Inside a chiller's bath stands a coil of copper tube, nickel-plated and 0.6 kg in weight. It is held only at its two ends, and the machine gets rolled about. Three identical pieces, spread round the coil, must keep its turns apart and the coil off the bath's wall.
- Coil: 8 mm tube, centre line on a 68 mm radius, 12 mm pitch, 6.6 turns. Depending on its place, a piece meets six or seven turns.
- The bath's wall is at 80 mm radius.
- Nothing may stand inward of the coil, that is, inside 64 mm radius.
- They are fitted by hand from outside the coil before it goes into the bath, and must not scratch the plating.
- They stay in water with glycol or ethanol at −20 to 30 °C.
- 4,500 a year.

Acetal withstands the coolant, is softer than nickel and springs well. The piece is a flat comb, laser-cut from 3 mm sheet, so it needs no mould.

Seven round seats of 8.2 mm lie at the coil's 12 mm pitch. Each opens inward through a 6.8 mm mouth, so the 8 mm tube snaps in. Slits 1.2 mm wide leave a finger on each side of a seat, 1.3 mm thick and about 9.3 mm long from its root to the tube. Each finger gives way by 0.6 mm. The strain at its root is 3 × 1.3 × 0.6 / (2 × 9.3²) = 1.4%, which acetal takes. The slit between two turns is just wide enough for both its fingers to bend at once.

The back reaches 79.5 mm radius. With the three spacers 120° apart, the coil can shift by only 0.5 mm straight toward a spacer, or 0.5 / cos 60° = 1 mm toward the middle of a gap between two, before a spacer meets the wall. The finger tips end at 65 mm, 1 mm short of the coil's inner side.

The model, in CadQuery:

```python
"""Coil spacer.

The origin is the middle of the lowest seat, at 68 mm radius in the bath.
+x points outward to the bath's wall, and +y runs up along the coil's axis.
"""

import math
import cadquery as cq

SLIT = 1.2
TANK_D = 160
COIL_R = 68
COIL_PITCH = 12
COIL_TURNS = 6.6
SPACER = 3
COLD_TUBE = (8, 1)

d, turns, lip, root = COLD_TUBE[0], math.ceil(COIL_TURNS), 3, 7
width, height = TANK_D / 2 - 0.5 - COIL_R + lip, turns * COIL_PITCH - SLIT

spacer = (
    cq.Workplane("XY", origin=(-lip, (SLIT - COIL_PITCH) / 2, 0))
    .box(width, height, SPACER, centered=False)
    .edges("|Z")
    .fillet(1)
)

# seat of one turn, with its mouth on the -x side
r = d / 2 + 0.1
mouth = (d - 1.2) / 2
inner = r - SLIT
x_mouth = math.sqrt(r**2 - mouth**2)
x_slit = math.sqrt(r**2 - inner**2)
mid = (math.asin(mouth / r) + math.pi / 2) / 2
x_mid, y_mid = -r * math.cos(mid), r * math.sin(mid)
seat = (
    cq.Workplane("XY")
    .moveTo(-d, mouth)
    .lineTo(-x_mouth, mouth)
    .threePointArc((x_mid, y_mid), (0, r))
    .lineTo(root, r)  # slits leave a springy finger on each side of a turn
    .lineTo(root, inner)
    .lineTo(x_slit, inner)
    .threePointArc((r, 0), (x_slit, -inner))
    .lineTo(root, -inner)
    .lineTo(root, -r)
    .lineTo(0, -r)
    .threePointArc((x_mid, -y_mid), (-x_mouth, -mouth))
    .lineTo(-d, -mouth)
    .close()
    .extrude(SPACER)
)
for k in range(turns):
    spacer = spacer.cut(seat.translate((0, k * COIL_PITCH, 0)))

# slits between neighbouring turns
slits = (
    cq.Workplane("XY")
    .pushPoints([(0, (k + 0.5) * COIL_PITCH) for k in range(turns - 1)])
    .slot2D(2 * root, SLIT)
    .extrude(SPACER)
)

result = spacer.cut(slits)
```
